A drone's flight board carries a gyroscope, and its rotors shake the frame at 283 Hz in hover. Four of these hang the board, about 20 g with all it carries, on the frame's posts.

- Board: 1.0 mm thick, with 4.8 mm holes.
- Post: 2.8 mm in diameter, through the middle of each hole.
- Fixed seats: one 1.9 mm below the board's underside, one 2.0 mm above its top.
- Resonance of the board on all four: below 140 Hz.
- In a crash, the board's travel toward either seat must end softly, within about half a millimetre.
- It is fitted by hand and holds without glue.
- Keep within 6.5 mm diameter, since components stand close by, the nearest 3.3 mm from a hole's centre.
- Rooms from 0 to 40 °C, with warm electronics beside it.

20,000 a year.

A plain grommet that filled this space would be too stiff, so only small points touch. I press it from silicone of 30 Shore A, which stays soft in warmth.

A groove 4.8 mm across grips the board between two 0.7 mm flanges. They are 6.2 mm in diameter and fold to pass the hole. The bore is 3.8 mm, and three short ribs in it bear lightly on the post. Three nubs of 0.8 mm on each flange touch the seats with 0.1 mm of squeeze.

I estimate 2.2 N/mm each, which gives √(4 x 2200 / 0.020) / 2π = 106 Hz. That needs a test.

Between the nubs stand broader bumpers, 0.4 mm short of the seats. They stay clear in flight and take the load in a crash.

The part in build123d (millimetres):

```python
"""Damper. A grommet of 30 Shore A that holds the flight board in its groove. Three ribs bear on the post and three nubs on each side; bumpers between them take a crash."""

import math
from build123d import *

DRAFT = 0.6
SPLIT_Z = 19.4
POST_D, POST_Z = 2.8, 13.9
WELL_LIP = 0.6
BOARD_Z, BOARD_T = 16.4, 1.0  # underside of the flight board
DAMPER_D, DAMPER_NECK_D, DAMPER_BORE, DAMPER_FLANGE = 6.2, 4.8, 3.8, 0.7
NUB_D, NUB_R, DAMPER_RIB, DAMPER_SQUEEZE, BUMPER_GAP = 0.8, 2.5, (0.6, 1.2), 0.1, 0.4  # the rib's width and length


def slope(degrees):
    return math.tan(math.radians(degrees))


def polar(r, degrees):
    return r * math.cos(math.radians(degrees)), r * math.sin(math.radians(degrees))


def peg(x, y, d, z0, z1, draft=DRAFT):
    """A round boss or core pin that has its diameter at z0 and tapers toward z1."""
    plane, high = Plane((x, y, z0), z_dir=(0, 0, math.copysign(1, z1 - z0))), abs(z1 - z0)
    return Solid.make_cone(d / 2, d / 2 - high * slope(draft), high, plane) if draft else Solid.make_cylinder(d / 2, high, plane)


def turned(points, arc=360):
    """A profile of (radius, z) revolved about z, from the x axis on."""
    with BuildPart() as body:
        with BuildSketch(Plane.XZ):
            with BuildLine():
                Polyline(*points, close=True)
            make_face()
        revolve(axis=Axis.Z, revolution_arc=arc)
    return body.part


low, high = POST_Z + WELL_LIP - BOARD_Z, SPLIT_Z - BOARD_Z
bore, neck, rim, under, over = DAMPER_BORE / 2, DAMPER_NECK_D / 2, DAMPER_D / 2, -DAMPER_FLANGE, BOARD_T + DAMPER_FLANGE
with BuildPart() as damper:
    add(turned([(bore, under), (rim, under), (rim, 0), (neck, 0), (neck, BOARD_T), (rim, BOARD_T), (rim, over), (bore, over)]))
    with BuildSketch(Plane.XY.offset(BOARD_T / 2)):
        with PolarLocations(bore, 3):
            SlotOverall(DAMPER_BORE - POST_D + DAMPER_SQUEEZE, DAMPER_RIB[0])
        Circle(bore + 0.1, mode=Mode.INTERSECT)
    extrude(amount=DAMPER_RIB[1] / 2, both=True)
    for face, seat, way in ((under, low, -1), (over, high, 1)):
        add([peg(*polar(NUB_R, angle), NUB_D, face, seat + way * DAMPER_SQUEEZE, 3) for angle in (0, 120, 240)])
        with BuildSketch(Plane.XY.offset(face)):
            with PolarLocations(NUB_R - 0.05, 3, 60):
                SlotOverall(2, NUB_D, rotation=90)
        extrude(amount=seat - way * BUMPER_GAP - face)

result = damper.part
```
